A wheel arm, a tube 60 mm wide, swings about a vertical pivot over a fixed steel plate. It must be locked positively at 0°, 5° and 10° outward by one M12 screw, put in from above. Design the piece on the arm that the screw passes through. The fixed plate will be tapped wherever your holes fall.

Measure from the pivot, along the arm and inboard. There is a 5 mm gap between the tube and the fixed plate. In that gap, a round boss 32 mm in diameter sits on the arm's centreline, 58 mm along. The frame rail is 106 mm inboard.

A side force at the wheel turns the arm with up to 1.5 kN m; assume the screw takes it all. Muddy and wet. One per arm, four arms per robot, 120 a year.

One hole and three threads would be the obvious scheme. But even 133 mm from the pivot, 5° is only 11.6 mm of travel, and neighbouring M12 threads would run into each other. So the plate has three holes, each paired with its own thread. They lie 112, 92 and 72 mm along the arm and 72, 60 and 48 mm inboard, 23 mm apart. All stand clear of the tube, so a spanner can reach the screw's head.

The hole nearest the pivot, at 87 mm, takes the most: about 17.3 kN. On 5 mm of plate that is 289 MPa, which calls for S355. The thickness fills the gap.

The outline is notched to pass the boss by 10 mm and ends 89 mm inboard, short of the rail. It is laser-cut and welded under the tube. The 12.2 mm holes are drilled in a jig afterwards, because welding would shift them.

The part in CadQuery (millimetres):

```python
"""Index plate. Welded under the arm. A screw through one of its holes sets the track to 1240, 1370 or 1498 mm, and so fixes the steering zero.
Drawn on edge: the origin is on the pivot's axis at mid-thickness, x is vertical on the robot, y runs along the arm and minus z inboard."""

import cadquery as cq

INDEX_T, INDEX_D = 5, 12
INDEX_HOLES = {0: (72, 112), 5: (60, 92), 10: (48, 72)}  # swing of an arm: the hole that lines up there, inboard of the pivot and along the arm


def side_plate(points, t):
    """A plate of (y, z) points, half to each side of x = 0; a third number rounds that corner."""
    plate = cq.Workplane("YZ").polyline([q[:2] for q in points]).close().extrude(t / 2, both=True)
    for y, z, r in points:
        plate = plate.edges(cq.selectors.NearestToPointSelector((0, y, z))).fillet(r)
    return plate


def holes(d, places, reach=12):
    """Cylinders along x at the (y, z) places, to cut through whatever lies within reach of them."""
    return cq.Workplane("YZ").pushPoints(places).circle(d / 2).extrude(reach, both=True)


plate = side_plate([(84, 20, 3), (84, -28, 4), (56, -36, 4), (56, -58, 6), (106, -90, 10), (130, -82, 10), (130, 20, 3)], INDEX_T)

result = plate.cut(holes(INDEX_D + 0.2, [(along, -inward) for inward, along in INDEX_HOLES.values()]))
```
